A lever works a robot's forearm from behind the elbow, and it also forms one side of the elbow's fork. Take the elbow axis as datum. Forward, its inner face lies on the forearm tube, with M6 screws at 95 and 145, each ±12 from the centreline, and 8 mm dowels at 87 and 153. A 20 mm pivot pin passes through the datum. At 150 behind, an M8 bolt holds the ball of a push-pull link, centred 22 mm outside the tube's face. The ball is 12 mm wide, and the link, 14 mm thick, swings past the lever. The drive's peak of 430 N m comes through this link, at angles down to 32° from the lever. The arm works over wet resin. We need 60 a year.

The link pulls beside the lever and not in its plane, so it bends the plate sideways. That decides material and thickness. At the elbow's peak the link's cross force is 430 / 0.15 = 2.87 kN. At 32° it also pulls 4.6 kN lengthwise, 16 mm from the plate's middle.

Through the pivot bore, a 12 mm plate 56 mm high sees about 72 MPa from the torque, 85 from sideways bending and 11 from the pull. Together that is near 170 MPa. The cross force also twists the plate, which brings this section to about half of S355's yield. The swinging link still clears the plate by 3 mm.

The outline is laser cut and tapers from 28 mm radius at the pivot to 18 at the bolt. A tapered slot between them saves weight near the centreline, where torque stresses it least. It leaves two straps, 15 mm high at its outer end, and the cross force bends each of them. That end is the weakest place: about 100 MPa from the cross force, 100 from sideways bending, 13 from the pull and some 50 from the twist. Together that is near 265 MPa, three quarters of yield, so the plate still holds the peak. The pivot hole is reamed in a jig, and the dowel holes, which carry the torque, at assembly. Powder coating protects it.

CAD program (CadQuery, mm):

```python
"""Tail plate."""

import math
import cadquery as cq

CRANK_L = 150
FORE_TUBE = 50
TAIL_T = 12  # the left fork plate, whose tail the drive link works from one side
TAIL_TIP_R = 18
TAIL_SLOT = [(-48, 0, 8), (-102, 0, 6)]
TUBE_FROM = 75
FORK_SCREWS = [(x, z) for x in (95, 145) for z in (-12, 12)]
FORK_DOWELS = [(87, 0), (153, 0)]


def polar(length, angle):
    return length * math.cos(math.radians(angle)), length * math.sin(math.radians(angle))


def shifted(points, by):
    return [(p[0] + by[0], p[1] + by[1]) for p in points]


CLEAR = {3: 3.4, 4: 4.5, 5: 5.5, 6: 6.6, 8: 9, 10: 11}
LEAD_IN = 0.4
CENTRE = [(0, 0)]


def hull(circles):
    """The outline of a band laid anticlockwise round circles (x, z, radius)."""
    runs = []
    for (ax, ay, ar), (bx, by, br) in zip(circles, circles[1:] + circles[:1]):
        out = math.degrees(math.atan2(by - ay, bx - ax) - math.acos((ar - br) / math.hypot(bx - ax, by - ay)))
        runs.append((*shifted([polar(ar, out)], (ax, ay)), *shifted([polar(br, out)], (bx, by)), out))
    outline = cq.Workplane("XZ").moveTo(*runs[-1][1])
    for (x, y, radius), before, run in zip(circles, runs[-1:] + runs, runs):
        turn = (run[2] - before[2]) % 360
        middle = shifted([polar(radius, before[2] + turn / 2)], (x, y))[0]
        outline = outline.threePointArc(middle, run[0]).lineTo(*run[1])
    return outline.close()


end, half = TUBE_FROM + 85, FORE_TUBE / 2 - 5
front = cq.Workplane("XZ")
back = cq.Workplane("ZX", origin=(0, TAIL_T, 0))

result = (
    hull([(end, -half, 5), (end, half, 5), (0, 0, 28), (-CRANK_L, 0, TAIL_TIP_R), (0, 0, 28)])
    .extrude(-TAIL_T)
    # A bored seat with a lead-in
    .copyWorkplane(back)
    .pushPoints(CENTRE)
    .cskHole(20, 20 + 2 * LEAD_IN, 90)
    .copyWorkplane(front)
    .pushPoints(FORK_SCREWS)
    .hole(CLEAR[6])
    .copyWorkplane(front)
    .pushPoints(FORK_DOWELS)
    .hole(8.02)
    .copyWorkplane(front)
    .pushPoints([(-CRANK_L, 0)])
    .hole(8.1)
    .cut(hull(TAIL_SLOT).extrude(-TAIL_T))
)
```
